- A stop at the top of a vertical sliding shaft, so that the shaft can't drop through its nut.
- The shaft is 25 mm thick. Datum: its upper end. Centred 9 mm below that is a notch in one side, 8.2 mm high, with a flat floor 11 mm from the axis.
- The nut's flange, 62 mm across, lies 245 mm below the datum. The shaft must be able to slide down by at least 200 mm.
- If the latch lets go, up to 3.5 kg of shaft drops on the stop.
- It has to come off with a hex key, so that the shaft can be drawn out downward.
- Dry hall; 60 a year.

A drop of 3.5 kg should not be held by friction. An M8 set screw fits the 8.2 mm notch, so the notch's edges hold the collar up and down, and a hex key frees it.

The screw sits at mid-height of an 18 mm collar, whose top is then flush with the shaft's end. The outside diameter of 47 mm gives the screw 11 mm of thread and keeps a 12 mm screw below the surface. It also lands well inside the 62 mm flange. The shaft can slide 245 − 18 = 227 mm before it stops.

The bore is 25.04 mm, a slide fit. The piece is turned from 6061 bar, with 1 mm chamfers at both ends.

The model, in CadQuery:

```python
"""Collar. z = 0 is its underside, 18 mm below the shaft's upper end; z points up."""

import cadquery as cq

EDGE = 0.5  # lead-in chamfer of turned edges and seats
SLIP = 0.04  # is added to the bore, so that the shaft slides in
QUILL_D = 25
COLLAR_D, COLLAR_H = 47, 18


def make_collar():
    return (
        cq.Workplane("XY")
        .circle(COLLAR_D / 2)
        .circle((QUILL_D + SLIP) / 2)
        .extrude(COLLAR_H)
        .edges(cq.selectors.RadiusNthSelector(-1))
        .chamfer(1)
        .edges(cq.selectors.RadiusNthSelector(0))
        .chamfer(EDGE)
        # M8 thread, from the outside into the bore
        .copyWorkplane(cq.Workplane("XZ", origin=(0, -COLLAR_D / 2, COLLAR_H / 2)))
        .circle(8 / 2)
        .cutBlind(-COLLAR_D / 2)
    )


result = make_collar()
```
